Between the suction plenum of a window robot and its fan lies a lid that must lead air into the impeller and let little leak back. Take the fan's axis and the plenum's rim as datum. The rim is an oval with 40 mm end radii about Y ±7.5, sealed by a 2 mm foam gasket. Four posts for 2.9 mm screws end 1.4 mm above it, at (±37, ±33). The fan housing, 76 mm in bore, stands on the lid and shares these screws. The impeller's rotating inlet skirt is 30 mm inside and 32.4 mm outside; it starts 4.2 mm above the rim and joins a flat shroud at 7 mm. The vacuum is 2.7 kPa, about 15 N on the lid. One per robot, 60,000 a year.

With only 15 N on it, a flat 2 mm plate in ABS is enough, injection moulded with all its ribs on one face. It rests on the posts, so the gasket is squeezed from 2.0 to 1.4 mm whatever the screws' torque.

The inlet is 26 mm across, with a 1.5 mm radius on the plenum side to ease the air in.

The leak to fight is air that runs from the impeller's outlet back under the shroud. A collar stands inside the rotating skirt and a ring rib outside it, with 0.7 to 0.8 mm of gap. Leaking air must turn down, under the skirt and up again, and nothing touches.

A third, low rib fits inside the housing with 0.35 mm of play and centres it on the inlet. Four ears take the common screws.

CAD program (build123d, mm):

```python
"""Duct lid. Z runs along the fan's axis, toward the fan; the plenum's rim lies at Z = 28."""

from math import atan2, degrees, hypot, radians, tan
from build123d import *

WALL = 2.0
DRAFT = 1.0
CLEAR_D = 3.2
EAR_D = 7.6
DUCT_R = 40.0
DUCT_Y = 7.5
DUCT_LID_Z = 29.4
DUCT_SCREWS = [(x, y) for x in (-37, 37) for y in (-33, 33)]
GASKET_OUT = DUCT_R + 0.8
HOUSING_Z = DUCT_LID_Z + WALL
INLET_R = 13.0
SHROUD_Z = 35.0
BASE = (Align.CENTER, Align.CENTER, Align.MIN)
CUT = Mode.SUBTRACT
ORIGIN = [(0, 0)]


def peg(places, d, z0, z1, draft=DRAFT, mode=Mode.ADD, on=Plane.XY):
    """Pins or holes, d across at z0 and narrowing toward z1."""
    height = abs(z1 - z0)
    with Locations(*[on.location * Location((x, y, z0), (0 if z1 > z0 else 180, 0, 0)) for x, y in places]):
        if draft:
            Cone(d / 2, d / 2 - height * tan(radians(draft)), height, align=BASE, mode=mode)
        else:
            Cylinder(d / 2, height, align=BASE, mode=mode)


def hole(places, d, z0, z1, on=Plane.XY):
    peg(places, d, z0, z1, 0, CUT, on)


def prism(outline, z0, z1, draft=DRAFT, mode=Mode.ADD):
    """An outline at z0, extruded to z1 and narrowing on the way."""
    for face in outline.faces():
        face = face if face.normal_at().Z * (z1 - z0) > 0 else -face
        extrude(face.moved(Pos(Z=z0)), abs(z1 - z0), taper=draft, mode=mode)


def oblong(at, length, width, angle=90):
    with BuildSketch() as sketch, Locations(at):
        SlotOverall(length, width, rotation=angle)
    return sketch.sketch


def link(a, b, width):
    """An oblong between two centres."""
    (xa, ya), (xb, yb) = a, b
    return oblong(((xa + xb) / 2, (ya + yb) / 2), hypot(xb - xa, yb - ya) + width, width, degrees(atan2(yb - ya, xb - xa)))


def section(points, plane=Plane.XZ):
    with BuildSketch(plane) as sketch:
        Polygon(*points, align=None)
    return sketch.sketch


def ring(places, inner, outer, z0, z1, mode=Mode.ADD):
    """Ring ribs between two radii, drafted from z0 toward z1."""
    lean = abs(z1 - z0) * tan(radians(DRAFT))
    rib = section([(inner, z0), (outer, z0), (outer - lean, z1), (inner + lean, z1)])
    for x, y in places:
        revolve(rib.moved(Pos(x, y)), Axis((x, y, 0), (0, 0, 1)), mode=mode)


def ear(at, toward, width=EAR_D, length=8.0):
    """A lug from a screw toward the wall that carries it."""
    share = length / hypot(toward[0] - at[0], toward[1] - at[1])
    return link(at, (at[0] + share * (toward[0] - at[0]), at[1] + share * (toward[1] - at[1])), width)


with BuildPart() as lid:
    prism(oblong((0, 0), 2 * (DUCT_Y + GASKET_OUT), 2 * GASKET_OUT), DUCT_LID_Z, HOUSING_Z)
    for at in DUCT_SCREWS:
        prism(ear(at, (0, 0)), DUCT_LID_Z, HOUSING_Z)
    hole(DUCT_SCREWS, CLEAR_D, DUCT_LID_Z, HOUSING_Z)
    # The inlet's collar and a ring rib form a labyrinth with the shroud; the outer rib centres the housing
    ring(ORIGIN, INLET_R, INLET_R + 1.3, HOUSING_Z, SHROUD_Z - 0.4)
    ring(ORIGIN, INLET_R + 4, INLET_R + 5.2, HOUSING_Z, SHROUD_Z - 0.8)
    ring(ORIGIN, DUCT_R - WALL - 1.6, DUCT_R - WALL - 0.35, HOUSING_Z, HOUSING_Z + 1.6)
    hole(ORIGIN, 2 * INLET_R, DUCT_LID_Z, HOUSING_Z)
    fillet(lid.edges().filter_by(GeomType.CIRCLE).group_by(Axis.Z)[0].filter_by(lambda e: abs(e.radius - INLET_R) < 0.01), 1.5)

result = lid.part
```
